To open a rack of microplates, the user slides a small thumb button forward on the door's arm. The button moves a latch hidden inside. Origin: latch's screw axis at rest, arm's outer face.
- The arm's wall is 2 mm thick, anodised aluminium, 29.6 mm high. Its slot is 6.2 mm high, has corners of 2.2 mm radius and runs from 9 mm in front of the origin to 5 mm behind.
- The latch lies 0.1 mm behind the wall and has an M2.5 thread. The button must be fixed firmly to it, yet both must slide freely.
- Travel: 4 mm, stopped by the button in the slot. Thumb force: 4 to 6 N.
- The slot stays covered throughout.
- The latch can pull the button against the wall with 12 N.
- Wiped with 70% ethanol; 720 a year.

Acetal slides dry on anodised aluminium. The piece is small and 720 are needed each year, so it is moulded. Cap, shank and screw hole all lie along one direction, so a plain two-part mould makes it.

The shank is 10 x 5.9 mm. In a 14 mm slot that gives the 4 mm of travel, with 0.15 mm of play above and below. It is 2.2 mm long against a 2 mm wall. It therefore seats on the latch before the cap touches the arm, and the screw can be tight while 0.2 mm of play remains.

The cap is 19 mm long in the direction of travel, because 14 mm of slot plus 4 mm of movement must stay covered. A cap of just 18 mm leaves no overlap: at each end of the travel its edge only just reaches the slot's end, and one moulded slightly short bares a slit. At 19 mm the cap overlaps the slot by 0.5 mm at each end. It is 22 mm high and 2.5 mm thick, and its sides taper by 8 degrees to leave the mould. The screw's head is countersunk flush, out of the thumb's way.

CAD program (OpenSCAD, mm):

```openscad
// Slide button. z = 0 is the cap's underside, 0.1 mm outside the arm's outer face; x runs along the travel.

$fn = 96;

BAND_X = 88;
LATCH_X = 86;
SUNK_HEAD = 4.7;  // head diameter of the M2.5 screw, undercut so that it lies flush
eps = 0.01;

module drill(d, depth) {
    translate([0, 0, -depth])
        cylinder(d = d, h = depth + eps);
}

// Sunk from the origin down, with a 90 degree head
module countersink(head, hole, depth) {
    sink = (head - hole) / 2;
    drill(hole, depth);
    translate([0, 0, -sink])
        cylinder(r1 = hole / 2, r2 = head / 2 + eps, h = sink + eps);
}

module slot_overall(length, width, height, taper) {
    hull()
        for (y = [-1, 1] * (length - width) / 2)
            translate([0, y, 0])
                cylinder(r1 = width / 2, r2 = width / 2 - height * tan(taper), h = height);
}

module rectangle_rounded(x, y, r) {
    offset(r = r)
        square([x - 2 * r, y - 2 * r], center = true);
}

module button() {
    stem = BAND_X - LATCH_X + 0.2;
    difference() {
        union() {
            slot_overall(22, 19, 2.5, taper = 8);  // overlaps the arm's slot by 0.5 at each end of the travel
            translate([0, 0, -stem])
                linear_extrude(height = stem + eps)
                    rectangle_rounded(10, 5.9, 2.3);
        }
        translate([0, 0, 2.5])
            countersink(SUNK_HEAD, 2.7, 6);
    }
}

button();
```
